An indoor robot, 168 kg laden, needs a horizontal base piece with its underside 70 mm above the floor; 200 a year. From its centre (x sideways, y lengthwise, mm) it takes castors at (±120, ±185), each on four M6 at 48 square, trail 20; bay walls, M6 at (±135, ±86 and ±124), bearing down as far as y ±172; wall tabs 24 x 2 at (±50, ±149); 8.96 post ends at (±136, ±48); M6 rods at (±45, 0); M4 screws at (±45, −224), (±60, 242), (±232, ±69.5 and ±82.5), and on radii 250.5 and 261.5, 8.2° either side of the y axis. Two 120 mm wheels, axle 48 to 68 high, fill x 164 to 233 and leave sideways; 86 mm brakes fill x 148 to 166, 56 mm necks x 124 to 148. A castor may carry 659 N. The skirt inside is 276.5 in radius, 251 at the sides.

Everything here lies in one plane, so a laser-cut plate does it without a bend. Mild steel S235 takes press nuts and threads, and zinc is enough indoors.

The castors set the thickness. A trailing castor touches the floor at y 205, 33 mm beyond the walls' bearing: 659 N × 33 mm = 22 N m. Over the castor plate's 60 mm width, 4 mm sees 136 MPa. A 3 mm plate would see 242 MPa, above the steel's 235.

Each wheel opening widens in three steps, for neck, brake and wheel, with 6, 3 and 3 mm to spare at its front and rear edges. Inboard, neck and brake have 2 mm. It is open at the side, so the wheel can leave. Between the openings the plate stays 244 mm wide.

The post seats are reamed to 9 mm, as they locate the suspension. The walls' holes are 7.5 mm, so that folded walls can be drawn into place. Sixteen M4 holes are tapped in the plate. Its edge stays 6 mm inside the skirt.

The part in FreeCAD (millimetres):

```python
"""Floor plate."""

import math
import FreeCAD as App
import Part
from FreeCAD import Vector

BASE_R = 279.5
HALF_WIDTH = 254
SIDE_DRAFT = 3  # degrees: like the skirt's, the flattened sides lean in from y = 0 toward front and rear
BLEND_R = 180  # between a side and the round front or rear
SKIRT_SCREW_WAY = 40
SIDE_SCREW_BACK = 77
SHEET, TAB_PLAY = 2, 1  # thickness and inner bend radius of the folded pieces
FLOOR_Z, FLOOR_T, FLOOR_INSET = 70, 4, 9
BAY_X = 120
BAY_Y = 148
WALL_X = BAY_X + SHEET
TAB_X = 50
TAB_W = 24
FLANGE_BOLT_X = 135
CASTOR_X = 120
CASTOR_Y = 185
CASTOR_HOLES = 48
ROD_X = 45
BRACKET_HOLES = (18, 29)
SIDE_W = 26
WHEEL_D = 120
TRACK = 375
AXLE_Z, FLANGE_X = WHEEL_D / 2, 148
BRAKE_D = 86
CARRIER_T = 24
NECK_HALF = 28
POST_X = FLANGE_X - CARRIER_T / 2
POST_Y = 48
POST_FOOT = 9
NOSE_Y = -240
PANEL_Y = 258
CLEAR = {2.5: 2.9, 3: 3.4, 4: 4.5, 5: 5.5, 6: 6.6}  # ISO 273, medium
PRESS_NUT = {3: (4.2, 6.3, 1.5), 4: (5.4, 7.9, 2), 5: (6.4, 8.7, 2), 6: (8.7, 11, 4)}  # hole, body, height
SIDES = (1, -1)
HALVES = (App.Placement(), App.Placement(Vector(), App.Rotation(Vector(0, 0, 1), 180)))  # the right side is the left side turned round


def sin(degrees):
    return math.sin(math.radians(degrees))


def cos(degrees):
    return math.cos(math.radians(degrees))


def pos(x, y):
    return App.Placement(Vector(x, y, 0), App.Rotation())


def turn(degrees):
    return App.Placement(Vector(), App.Rotation(Vector(0, 0, 1), degrees))


def pattern(place, wide, high=0):
    """Two or four places about a place."""
    return [place + Vector(x, y, 0) for x in sorted({-wide / 2, wide / 2}) for y in sorted({-high / 2, high / 2})]


def both(places):
    return [half.multVec(place) for half in HALVES for place in places]


def pierce(piece, places, d, reach=9):
    """Holes through the piece."""
    return piece.cut([Part.makeCylinder(d / 2, 2 * reach, Vector(p.x, p.y, FLOOR_Z - reach)) for p in places])


POSTS = [Vector(POST_X, side * POST_Y, 0) for side in SIDES]
CASTORS = [Vector(x * CASTOR_X, y * CASTOR_Y, 0) for y in (-1, 1) for x in SIDES]
CASTOR_BOLTS = [p for castor in CASTORS for p in pattern(castor, CASTOR_HOLES, CASTOR_HOLES)]
WALL_BOLTS = [Vector(FLANGE_BOLT_X, side * y, 0) for side in SIDES for y in (86, 124)]
RODS = pattern(Vector(), 2 * ROD_X)
NOSE_SCREWS = pattern(Vector(0, NOSE_Y + 16, 0), 90)
PANEL_FOOT_SCREWS = pattern(Vector(0, PANEL_Y - 16, 0), 120)
SKIRT_BRACKET_SCREWS = [Vector(0, y, 0) for y in BRACKET_HOLES]
SIDE_BRACKET_SCREWS = pattern(SKIRT_BRACKET_SCREWS[0], SIDE_W / 2)
BLEND_TURN = math.degrees(math.acos((HALF_WIDTH * cos(SIDE_DRAFT) - BLEND_R) / (BASE_R - BLEND_R)))
FRONT_TURN = 90 - SIDE_DRAFT - BLEND_TURN
FRONT_WAY, BLEND_WAY = BASE_R * math.radians(FRONT_TURN), BLEND_R * math.radians(BLEND_TURN)
SEAM_WAY = FRONT_WAY + BLEND_WAY + (BASE_R - BLEND_R) * sin(BLEND_TURN) + HALF_WIDTH * sin(SIDE_DRAFT)


def station(way, rear=False):
    """A place on the base's outline, so far round from the middle of the front or rear: +y points inward."""
    side, way = math.copysign(1, way), abs(way)
    first = math.degrees(min(way, FRONT_WAY) / BASE_R)
    second = math.degrees(min(max(way - FRONT_WAY, 0), BLEND_WAY) / BLEND_R)
    straight = max(way - FRONT_WAY - BLEND_WAY, 0)
    return turn(180 * rear + side * first) * pos(0, BLEND_R - BASE_R) * turn(side * second) * pos(side * straight, -BLEND_R)


def plan(inset):
    """The base's outline from above, drawn in by inset."""
    wide = HALF_WIDTH - inset / cos(SIDE_DRAFT)
    middle, end = FRONT_WAY + BLEND_WAY / 2, FRONT_WAY + BLEND_WAY
    edges = []
    for rear in (False, True):
        p = [station(way, rear).multVec(Vector(0, inset, 0))
             for way in (-end, -middle, -FRONT_WAY, 0, FRONT_WAY, middle, end)]
        x = -wide if rear else wide
        edges += [
            Part.LineSegment(Vector(-x, 0, 0), p[0]).toShape(),
            Part.Arc(p[0], p[1], p[2]).toShape(),
            Part.Arc(p[2], p[3], p[4]).toShape(),
            Part.Arc(p[4], p[5], p[6]).toShape(),
            Part.LineSegment(p[6], Vector(x, 0, 0)).toShape(),
        ]
    return Part.Face(Part.Wire(edges))


SKIRT_BRACKETS, SIDE_BRACKETS = ([station(side * way, rear) for rear in (False, True) for side in SIDES] for way in (SKIRT_SCREW_WAY, SEAM_WAY - SIDE_SCREW_BACK))
BRACKET_SCREWS = [b.multVec(s) for b in SKIRT_BRACKETS for s in SKIRT_BRACKET_SCREWS] + [b.multVec(s) for b in SIDE_BRACKETS for s in SIDE_BRACKET_SCREWS]

plate = plan(FLOOR_INSET).translated(Vector(0, 0, FLOOR_Z)).extrude(Vector(0, 0, FLOOR_T))

# wells, open to the sides, where the rims come off
steps = [
    Part.makeBox(x1 - x0, 2 * half, FLOOR_T, Vector(x0, -half, FLOOR_Z))
    for x0, x1, half in ((WALL_X, TRACK / 2, NECK_HALF + 6), (FLANGE_X - 2, TRACK / 2, BRAKE_D / 2 + 3), (FLANGE_X + 6, HALF_WIDTH, AXLE_Z + 3))
]
well = steps[0].multiFuse(steps[1:]).removeSplitter()
well = well.makeFillet(3, [e for e in well.Edges if e.BoundBox.ZLength > FLOOR_T / 2])
plate = plate.cut([well.transformed(half.toMatrix()) for half in HALVES])

# slots for the bulkheads' tabs
slot_l = TAB_W + TAB_PLAY
plate = plate.cut([
    Part.makeBox(slot_l, FLOOR_T, FLOOR_T, Vector(p.x - slot_l / 2, p.y - FLOOR_T / 2, FLOOR_Z))
    for p in pattern(Vector(), 2 * TAB_X, 2 * BAY_Y + SHEET)
])

plate = pierce(plate, CASTOR_BOLTS + RODS, PRESS_NUT[6][0])
plate = pierce(plate, both(WALL_BOLTS), CLEAR[6] + 0.9)  # the walls close onto the bulkheads
plate = pierce(plate, both(POSTS), POST_FOOT)
plate = pierce(plate, NOSE_SCREWS + PANEL_FOOT_SCREWS, CLEAR[4])
plate = pierce(plate, BRACKET_SCREWS, 4)

result = plate
Part.show(result)
```
